- Central body of a 41 g toy quadcopter; 100,000 a year, used indoors.
- Datum: centre axis, floor at z = 0, rear +y.
- Four arm plugs, 7 x 3.4 x 6.3 mm, enter on the diagonals: undersides at z 13.1, shoulders at radius 27.7. Each has a sprung 1.5 mm pip at radius 23.8.
- Each arm lifts 0.18 N, 22.5 mm beyond its shoulder; 1 m drops.
- A 20 x 32 x 7 mm cell, which may swell by a tenth, slides in from the rear. Its cap's two blades run under the belly, outer faces at x ±2.3, with 0.6 mm barbs at y 14.
- Deck at z 16.9; 1.4 mm screws at (±12.3, 0) and (±6.5, -16).
- Camera case under z 8.2, screwed at (±12.3, 0), with a 2 mm centring hole. Its 3.9 x 4.4 mm plug passes up at x 17.6.
- Canopy seats at z 17.6; its hooks catch on the diagonals at radius 21.3.
- Switch slider at -x: 2.8 x 1.5 mm, travel 1.5 mm.

Four sockets, a battery bay and screw posts in one piece call for moulding. ABS is tough and holds the plugs' fit. The wall is 1.1 mm.

Each socket is a tunnel with 0.05 mm of play a side, tapered 0.6°, and formed by its own slide. It opens into the bowl, so that a motor's leads can pass. A 1.9 mm hole in its roof takes the pip with 0.2 mm all round. The roof's inner edge is also what the canopy hooks catch on. Outside, the sockets blend into the bowl with a 0.9 mm radius, because a dropped arm levers there.

The bay is 21 x 7.7 mm, which takes the cell swollen by a tenth. Its side walls rise to the rim at the rear, where they carry the rear sockets.

The two side posts are bored right through: deck screws enter from above and camera screws from below. Under the belly, two lugs stop the cap's barbs with 0.5 mm of overlap, and a 1.8 mm pin centres the camera.

The model, in build123d:

```python
"""Hub."""

import math
from build123d import *

WALL, INSIDE_R = 1, 0.4
PLAY, ROOM = 0.05, 0.1  # a side: where pieces locate, and where they only pass
DRAFT, LEAST_DRAFT = 1, 0.6
PILOT_D = 1.1
BOSS_D = 3
LEAD_IN = 0.2
HUB_R, HUB_BASE_R, HUB_WALL = 22.4, 17, 1.1
HUB_LOW, HUB_WAIST, SEAM_Z = 8.2, 15.8, 17.6
HUB_BELLY = (20.9, 11.9)
HUB_FLOOR = HUB_LOW + HUB_WALL
SOCKET_ROOT, SOCKET_MOUTH, SOCKET_ROOT_W, SOCKET_BLEND = 19, 27.7, 11.2, 0.9
SOCKET_LOW, SOCKET_KEEL_R = 12, (3.4, 1.7)  # its round underside, at root and mouth
TUNNEL_END = 19.9
PIP_AT, PIP_HOLE_D = 23.8, 1.9
CELL_W = 20
CELL_L = 30
CELL_H = 7
CELL_END = 16.5
BAY_W, BAY_H, BAY_FRONT = CELL_W + 1, CELL_H + 0.7, CELL_END - CELL_L - 0.6  # takes the largest cell, swollen by a tenth
BAY_LOW, BAY_SILL_R = HUB_LOW + WALL, 17.7
LUG_FRONT, LUG = 14.3, (1.5, 1.7, 1.2)  # two lugs under the belly hold the battery's cap
BELLY_PIN_D = 1.8  # it centres the camera
SIDE_POSTS = [(-12.3, 0), (12.3, 0)]
FRONT_POSTS = [(-6.5, -16), (6.5, -16)]
WINDOW_X, CAMERA_WINDOW = 17.6, (4.2, 6.4)
SWITCH_NOTCH = (4.9, 1.8)
DECK_Z = BAY_LOW + BAY_H
DECK_W = BAY_W + 2 * WALL
WALL_RISE = 14.5
CLIP_HALF = 2.3
ARM_ROOT_W = 8.9
ARM_LOW = 13.1
ARM_SHOULDER = 1.8
PLUG_W = 7
PLUG_TOP = 16.5
PLUG_CORNERS = (1.1, 0.6)


def arch(x, width, low, high, top_r, low_r=0):
    """The section of an arm, plug or socket at x: upright sides and round shoulders."""
    with BuildSketch(Plane.YZ.offset(x)) as section:
        with Locations((0, (low + high) / 2)):
            Rectangle(width, high - low)
        fillet(section.vertices().group_by(Axis.Y)[-1], top_r)
        if low_r:
            fillet(section.vertices().group_by(Axis.Y)[0], low_r)
    return section.sketch


def outline(plane, *points):
    """A polygon on a plane."""
    with BuildSketch(plane) as shape:
        with BuildLine():
            Polyline(*points, close=True)
        make_face()
    return shape.sketch


def lean(height, degrees=DRAFT):
    return height * math.tan(math.radians(degrees))


def plug_section(x, depth, more=0):
    """The section of an arm's plug at that depth in its socket, grown by so much a side."""
    more -= lean(depth, LEAST_DRAFT)
    return arch(x, PLUG_W + 2 * more, ARM_LOW - more, PLUG_TOP + more, *[r + more for r in PLUG_CORNERS])


ON_FLOOR = (Align.CENTER, Align.CENTER, Align.MIN)
HANGING = (Align.CENTER, Align.CENTER, Align.MAX)


def bowl(wall=0):
    """The hub's bowl, or the room in it."""
    with BuildPart() as body:
        with BuildSketch(Plane.XZ):
            with BuildLine():
                waist, base = (HUB_R - wall - lean(SEAM_Z - HUB_WAIST), HUB_WAIST), (HUB_BASE_R - wall / 3, HUB_LOW + wall)
                Polyline(base, (0, base[1]), (0, SEAM_Z), (HUB_R - wall, SEAM_Z), waist)
                ThreePointArc(waist, (HUB_BELLY[0] - 0.83 * wall, HUB_BELLY[1] + 0.55 * wall), base)
            make_face()
        revolve(axis=Axis.Z)
    return body.part


def socket_tunnel(beyond=0):
    """The way for an arm's plug, along +x, with a lead-in at its mouth."""
    stations = [(SOCKET_MOUTH - TUNNEL_END, PLAY), (2 * LEAD_IN, PLAY), (0, PLAY + LEAD_IN)] + [(-beyond, PLAY + LEAD_IN)] * bool(beyond)
    with BuildPart() as tunnel:
        loft([plug_section(SOCKET_MOUTH - depth, depth, more) for depth, more in stations], ruled=True)
    return tunnel.part


def bay_room():
    """Where the battery lies."""
    with BuildPart() as sill:
        Box(BAY_W - 2 * INSIDE_R, HUB_R, BAY_LOW, align=(Align.CENTER, Align.MIN, Align.MIN))
        Cylinder(BAY_SILL_R, BAY_LOW, align=ON_FLOOR, mode=Mode.SUBTRACT)
    with BuildPart() as room:
        with BuildSketch(Plane.XY.offset(BAY_LOW)):
            with Locations((0, BAY_FRONT)):
                Rectangle(BAY_W, 2 * HUB_R, align=(Align.CENTER, Align.MIN))
        extrude(amount=SEAM_Z - BAY_LOW + 1, taper=-LEAST_DRAFT)
        fillet(room.faces().sort_by(Axis.Z)[0].edges().filter_by(Axis.Y), INSIDE_R)
        add(sill.part)
    return room.part


def camera_window():
    with BuildPart() as window:
        with BuildSketch(Plane.XY.offset(HUB_LOW)):
            with Locations((WINDOW_X, 0)):
                RectangleRounded(*CAMERA_WINDOW, 0.8)
        extrude(amount=ARM_LOW - HUB_LOW, taper=-3)
    return window.part


with BuildPart() as socket:
    loft([arch(x, w, SOCKET_LOW, SEAM_Z, ARM_SHOULDER, keel) for x, w, keel in zip((SOCKET_ROOT, SOCKET_MOUTH), (SOCKET_ROOT_W, ARM_ROOT_W), SOCKET_KEEL_R)])
with BuildPart() as inside:  # the bay's walls and the posts
    with BuildSketch(Plane.XY.offset(DECK_Z)):
        with Locations((0, BAY_FRONT - WALL)):
            Rectangle(DECK_W, 2 * HUB_R, align=(Align.CENTER, Align.MIN))
    extrude(amount=HUB_LOW - DECK_Z, taper=-LEAST_DRAFT)
    # the walls rise to the rim behind, where they carry the rear sockets
    extrude(outline(Plane.YZ, (WALL_RISE, DECK_Z), (WALL_RISE + 2.5, SEAM_Z), (HUB_R, SEAM_Z), (HUB_R, DECK_Z)), DECK_W / 2, both=True)
    with Locations(*[(x, y, DECK_Z) for x, y in SIDE_POSTS + FRONT_POSTS]):
        Cone(BOSS_D / 2 + lean(DECK_Z - HUB_LOW, LEAST_DRAFT), BOSS_D / 2, DECK_Z - HUB_LOW, align=HANGING)
    add(bowl(WALL / 2), mode=Mode.INTERSECT)
with BuildPart() as hub:
    add(bowl())
    with Locations((0, 0, SEAM_Z)):
        Cylinder(HUB_R, 2, align=ON_FLOOR)
    with PolarLocations(0, 4, 45):
        add(socket.part)
    fillet(hub.edges(Select.NEW), SOCKET_BLEND)
    split(bisect_by=Plane.XY.offset(SEAM_Z), keep=Keep.BOTTOM)
    add(bowl(HUB_WALL), mode=Mode.SUBTRACT)
    add(inside.part)
    add(bay_room(), mode=Mode.SUBTRACT)
    with PolarLocations(0, 4, 45):
        add(socket_tunnel(), mode=Mode.SUBTRACT)
    with Locations((0, 0, SEAM_Z)), PolarLocations(PIP_AT, 4, 45):
        Cylinder(PIP_HOLE_D / 2, 1.5, align=HANGING, mode=Mode.SUBTRACT)
    # pilot holes: the side posts take the board's screws from above and the camera's from below
    with Locations(*SIDE_POSTS):
        Cylinder(PILOT_D / 2, SEAM_Z, align=ON_FLOOR, mode=Mode.SUBTRACT)
    with Locations(*[(x, y, HUB_FLOOR + 0.3) for x, y in FRONT_POSTS]):
        Cylinder(PILOT_D / 2, SEAM_Z, align=ON_FLOOR, mode=Mode.SUBTRACT)
    with Locations(*[(x, y, DECK_Z) for x, y in SIDE_POSTS + FRONT_POSTS]):
        Cone(PILOT_D / 2, PILOT_D / 2 + LEAD_IN, 2 * LEAD_IN, align=HANGING, mode=Mode.SUBTRACT)
    with Locations(*[(x, y, HUB_LOW) for x, y in SIDE_POSTS]):
        Cone(PILOT_D / 2 + LEAD_IN, PILOT_D / 2, 2 * LEAD_IN, align=ON_FLOOR, mode=Mode.SUBTRACT)
    # the lugs that the battery cap's clips catch on
    with Locations(*[(side * (CLIP_HALF + ROOM + LUG[0] / 2), LUG_FRONT + LUG[1] / 2, HUB_LOW) for side in (-1, 1)]):
        Box(*LUG, align=HANGING)
    # the pin for the camera's lid, on whose end the sprue is cut off
    with Locations((0, 0, HUB_LOW)):
        Cone(BELLY_PIN_D / 2 - ROOM, BELLY_PIN_D / 2, LUG[2], align=HANGING)
    # the window for the camera's plug and the notch for the switch's slider
    add(camera_window(), mode=Mode.SUBTRACT)
    with Locations((-HUB_R, 0, SEAM_Z)):
        Box(3, *SWITCH_NOTCH, align=HANGING, mode=Mode.SUBTRACT)

result = hub.part
```
